A camera on a diving bell pans and tilts. This part joins the two drives.

- Datum: the pan axis, upright, and the underside of the pan drive's output flange; z up.
- Pan flange: 94 mm across, with two M6 threads at y = ±28. The drive's 100 mm case rises above it.
- Tilt axis: along x, crossing the pan axis at z = 31.
- Tilt drive: 100 mm across, its mounting face at x = 70, with two M6 threads at y = ±28. Its screws come from the pan side.
- Load: drive and camera, 3.4 kg, reaching about 290 mm from the pan axis. Either drive can stall at 30 N m.
- Seawater to 914 m.
- Two a year.

The tilt axis lies above the flange that carries it, so the bracket goes under the flange and turns up beside the pan drive. One bend does this, in 6.35 mm 5052-H32, which folds well and stands seawater.

The strip is 90 mm wide. Its upright leg has its outer face at x = 70 and its inner face at 63.65. That clears the 50 mm radius case by 13.6 mm, enough for 6 mm screw heads. The 10 mm inside bend starts at x = 53.65, beyond the flange.

Each leg has two 6.6 mm holes, 56 mm apart, drilled after bending so that the bend's tolerance does not shift the axes.

A stalled tilt drive twists the lower leg: 3 × 30,000 / (90 × 6.35²) = 25 MPa. The camera's weight adds about 10 MPa.

CAD program (CadQuery, mm):

```python
"""Tilt bracket, drawn upside down: from the pan axis and the flange's underside, but with z down, so the tilt axis is at z = -31."""

import cadquery as cq

T6 = 6.35
CLEAR = {3: 3.4, 4: 4.5, 5: 5.5, 6: 6.6, 8: 9, 10: 11, 12: 13.5}  # ISO 273


def both(size):
    return (-size, size) if size else (0,)


PAN_DRIVE = (100, 90, 12, 28, 6)
TILT_BRACKET, TILT_W = (70, 62), 90


def bend_radius(t):
    return round(1.6 * t)


def drive_bolts(drive):
    return [(0, v) for v in both(drive[3])]


bracket = (
    cq.Workplane("XZ")
    .polyline([
        (-30, 0),
        (TILT_BRACKET[0] - T6, 0),
        (TILT_BRACKET[0] - T6, -TILT_BRACKET[1]),
        (TILT_BRACKET[0], -TILT_BRACKET[1]),
        (TILT_BRACKET[0], T6),
        (-30, T6),
    ])
    .close()
    .extrude(TILT_W / 2, both=True)
)
bracket = bracket.edges(cq.selectors.NearestToPointSelector((TILT_BRACKET[0] - T6, 0, 0))).fillet(bend_radius(T6))
bracket = bracket.edges(cq.selectors.NearestToPointSelector((TILT_BRACKET[0], 0, T6))).fillet(bend_radius(T6) + T6)

bracket = (
    bracket
    .copyWorkplane(cq.Workplane("XY", origin=(0, 0, T6)))
    .pushPoints(drive_bolts(PAN_DRIVE))
    .hole(CLEAR[6], T6)
    .copyWorkplane(cq.Workplane("YZ", origin=(TILT_BRACKET[0], 0, 0)))
    .pushPoints([(v, -TILT_BRACKET[1] / 2) for v in both(PAN_DRIVE[3])])
    .hole(CLEAR[6], T6)
)

result = bracket
```
